Two electronics modules in a drone's nose each need a lid that seals onto a shared circuit board, 80,000 lids a year. Heights are from that board's top face. M3 screws come up through it at (±32, ±22) mm, and a 3 mm foam gasket on it seals best at 2 mm. Inside hangs a card of 52 × 44 × 1.6 mm, its underside at 11 mm, held by M3 screws at (±21, 0) and with parts up to 5 mm tall on top. The card gives off about 1.5 W, and its pressure sensor needs outside air through an 8 mm stick-on membrane centred at (9, −12). Neighbouring modules repeat every 82 mm along x. Expect vibration, damp and fertiliser dust.

A metal lid can seal the card, hold it and carry away its heat, so one A380 die casting does all three. It measures 76 × 56 mm, which leaves 6 mm to its neighbour, and has 2 mm walls with draft.

Small bosses round the four board screws stand 2 mm below the rim and touch the board. They stop the 3 mm gasket at 2 mm, however hard the screws are driven. Two more posts hang from the roof to hold the card, leaving 5.4 mm above it for its parts.

Eleven fins, 6 mm high and at a 6 mm pitch, shed the heat. They rise along the die's opening direction, so they need no slide. The 3 mm air hole lies between two fins, and the membrane sticks to the flat roof inside, where fingers cannot reach it. Only the threads and the air hole are drilled after casting.

The model, in build123d:

```python
"""Module case. Z points up from its rim, which lies 2 mm above the board's top face."""

import math
from collections import namedtuple
from functools import cache
from build123d import *

DRAFT = 1.5
LEAD_IN = 0.5  # chamfer of bored and reamed seats
BOARD_T = 1.6
GASKET_GAP = 2
GASKET_STOP = 6
PITCH = {3: 0.5, 4: 0.7, 5: 0.8, 6: 1, 8: 1.25, 10: 1.5}  # ISO 261 coarse threads
ESC_WALL = 2
MODULE = (76, 56, 18)
MODULE_SCREWS = [(x, y) for x in (-32, 32) for y in (-22, 22)]
HEADER_H = 2.5
RECEPTACLE_H = 8.5
CARD_Z = HEADER_H + RECEPTACLE_H - GASKET_GAP
CARD_SCREWS = ((-21, 0), (21, 0))
VENT_AT, VENT_D = (9, -12), 3  # static port of the barometer


def tan(a):
    return math.tan(math.radians(a))


def facing(p, z):
    return Location(Plane(tuple(p), z_dir=tuple(z)))


Bore = namedtuple("Bore", "at along d depth kind fine", defaults=["drill", None])  # kind: drill, tap, ream, bore or spot; fine: a pitch that isn't coarse
UP = (0, 0, 1)


def disc(d, *spots):
    with BuildSketch() as s:
        with Locations(*(spots or [(0, 0)])):
            Circle(d / 2)
    return s.sketch


def plate(w, h, r=0, *spots):
    with BuildSketch() as s:
        with Locations(*(spots or [(0, 0)])):
            RectangleRounded(w, h, r) if r else Rectangle(w, h)
    return s.sketch


def outline(points, r=0):
    points = [tuple(p)[:2] for p in points]
    clockwise = sum((b[0] - a[0]) * (b[1] + a[1]) for a, b in zip(points, points[1:] + points[:1])) > 0
    with BuildSketch() as s:
        Polygon(*(points[::-1] if clockwise else points), align=None)
        if r:
            fillet(s.vertices(), r)
    return s.sketch


def tapered(sketch, z0, z1, angle=DRAFT):
    """The sketch drawn from height z0 to z1, narrowing by the draft angle."""
    base = Plane.XY if z1 > z0 else -Plane.XY
    with BuildPart() as f:
        extrude(sketch, abs(z1 - z0), dir=base.z_dir)
    solids = [s.draft(s.faces().filter_by(Plane.XY, reverse=True), base, angle) if angle else s for s in f.solids()]
    return Pos(0, 0, z0) * Part(solids)


def pad(sketch, z0, z1, draft=DRAFT, on=Pos()):
    add(on * tapered(sketch, z0, z1, draft))


def turned(*profile):
    """A profile of (radius, height) revolved about Z."""
    with BuildPart() as f:
        revolve(Plane.XZ * outline(profile), Axis.Z)
    return f.part


def pitch_of(bore):
    return bore.fine or PITCH.get(bore.d)


def machine(bores=(), skims=()):
    cuts = [s.on * tapered(plate(s.length, s.width), 0, s.depth, 0) for s in skims]
    for b in bores:
        r, profile = b.d / 2, [(0, 0), (b.d / 2, 0), (b.d / 2, b.depth)]
        if b.kind in ("bore", "ream"):
            profile[1:2] = [(r + LEAD_IN, 0), (r, LEAD_IN)]
        if b.kind == "tap":
            r = (b.d - pitch_of(b)) / 2
            profile += [(r, b.depth), (r, b.depth + 2 * pitch_of(b))]
        tip = profile[-1][1] + (r * tan(31) if b.kind in ("tap", "drill") else 0)
        cuts.append(facing(b.at, b.along) * turned(*profile, (0, tip)))
    add(cuts, mode=Mode.SUBTRACT)


MODULE_ROOF, MODULE_FIN = MODULE[2] - ESC_WALL, 6
MODULE_THREADS = [Bore((x, y, -GASKET_GAP), UP, 3, 9, "tap") for x, y in MODULE_SCREWS] + [Bore((x, y, CARD_Z + BOARD_T), UP, 3, 4.8, "tap") for x, y in CARD_SCREWS]
MODULE_HOLES = MODULE_THREADS + [Bore((*VENT_AT, MODULE_ROOF), UP, VENT_D, ESC_WALL + 0.5)]
MODULE_FINS = tuple(range(-30, 31, 6))


def module_body(wall=0):
    return tapered(plate(MODULE[0] - 2 * wall, MODULE[1] - 2 * wall, 6 - wall), 0, MODULE[2] - wall)


@cache
def module_case_casting(fins):
    length, width, h = MODULE
    with BuildPart() as p:
        add(module_body())
        add(module_body(ESC_WALL), mode=Mode.SUBTRACT)
        for x, y in MODULE_SCREWS:
            add(tapered(plate(12, 12, 3.5, (x + math.copysign(2.2, x), y + math.copysign(2.2, y))), h, 0) & module_body(ESC_WALL / 2))
        pad(disc(GASKET_STOP, *MODULE_SCREWS), 0, -GASKET_GAP)
        pad(disc(7, *CARD_SCREWS), h - 1, CARD_Z + BOARD_T)
        pad(plate(2, width - 8, 0, *[(x, 0) for x in fins]), h, h + MODULE_FIN, 3)
    return p.part


with BuildPart() as p:
    add(module_case_casting(MODULE_FINS))
    machine(MODULE_HOLES)

result = p.part
```
